At the foot of a robot's front leg, a housing holds the wheel's gearmotor and bearings in line with the axle. Measure outward along the axle from the leg's middle. The leg, a 50 mm square tube, is welded on from above. At +50 a bearing carrier closes the outer end, with a 79.8 mm pilot and six M5 screws on a 90 mm circle. A cap closes the inner end, with a 6 mm spigot and three M5 screws on the same circle.

The motor's round case is 78 mm across at its widest and reaches back to -104. Its lead's outlet, on top between -68 and -46, has corners 39.6 mm from the axis; the lead goes up the leg with a plug 21 mm across. The wheel brings 600 N down, 300 N sideways and 80 N m. The housing runs about 180 mm above wet soil. Yearly need: 24.

Everything inside but the lead's outlet is round and shares one axis, so the housing is a turned tube, bored through in one chucking. The bore is 80 mm, 1 mm a side over the motor's round case, 0.4 mm over the corners of its lead's outlet and 0.1 a side over the carrier's pilot, because welding the leg on will pull it slightly out of round.

The outside is 100 mm. That gives a 10 mm wall, with the 90 mm screw circle in its middle and 2.5 mm of metal either side of each M5 thread. The threads are cut after welding. The inner end lies at -113, so the cap's spigot stops 3 mm behind the motor.

A 30 mm hole opens into the leg and passes the plug. A 5 mm hole in the underside drains any condensation. The material is 6061-T6, to weld to an aluminium leg.

CAD program (CadQuery, mm):

```python
"""Drive housing. z runs outward along the axle from the leg's middle, and -y is up."""

import math
import cadquery as cq

HOUSING_D, HOUSING_BORE, HOUSING_FROM, HOUSING_TO, HOUSING_PCD = 100, 80, -113, 50, 90
HOUSING_CABLE_HOLE, DRAIN_D, DRAIN_AT = 30, 5, -50  # inside the leg, and in the housing's underside
PITCH = {3: 0.5, 4: 0.7, 5: 0.8, 6: 1, 8: 1.25, 10: 1.5, 12: 1.75}
DRILL_POINT = 0.3  # of the diameter, at 118 degrees


def polar(radius, count, start=0):
    return [(radius * math.cos(a), radius * math.sin(a)) for a in (math.radians(start + 360 * k / count) for k in range(count))]


def tapped(m, depth):
    """A tapped hole, drilled three pitches deeper than its thread."""
    lead = PITCH[m]
    d, drilled = round(m - lead + 0.001, 1), round(depth + 3 * lead, 1)
    return (
        cq.Workplane("XZ")
        .polyline([(0, 0), (m / 2, 0), (m / 2, depth), (d / 2, depth), (d / 2, drilled), (0, drilled + DRILL_POINT * d)])
        .close()
        .revolve(360, (0, 0), (0, 1))
    )


CARRIER_SCREWS = polar(HOUSING_PCD / 2, 6)
CAP_SCREWS = polar(HOUSING_PCD / 2, 3, 90)

housing = (
    cq.Workplane("XY", origin=(0, 0, HOUSING_FROM))
    .circle(HOUSING_D / 2)
    .circle(HOUSING_BORE / 2)
    .extrude(HOUSING_TO - HOUSING_FROM)
    .edges("%CIRCLE")
    .chamfer(1)
)

cap_hole = tapped(5, 11)
carrier_hole = cap_hole.mirror("XY")
for x, y in CARRIER_SCREWS:
    housing = housing.cut(carrier_hole.translate((x, y, HOUSING_TO)))
for x, y in CAP_SCREWS:
    housing = housing.cut(cap_hole.translate((x, y, HOUSING_FROM)))

cable_hole = cq.Workplane("XZ").circle(HOUSING_CABLE_HOLE / 2).extrude(HOUSING_D)
drain = cq.Workplane("XZ").center(0, DRAIN_AT).circle(DRAIN_D / 2).extrude(-HOUSING_D)

result = housing.cut(cable_hole).cut(drain)
```
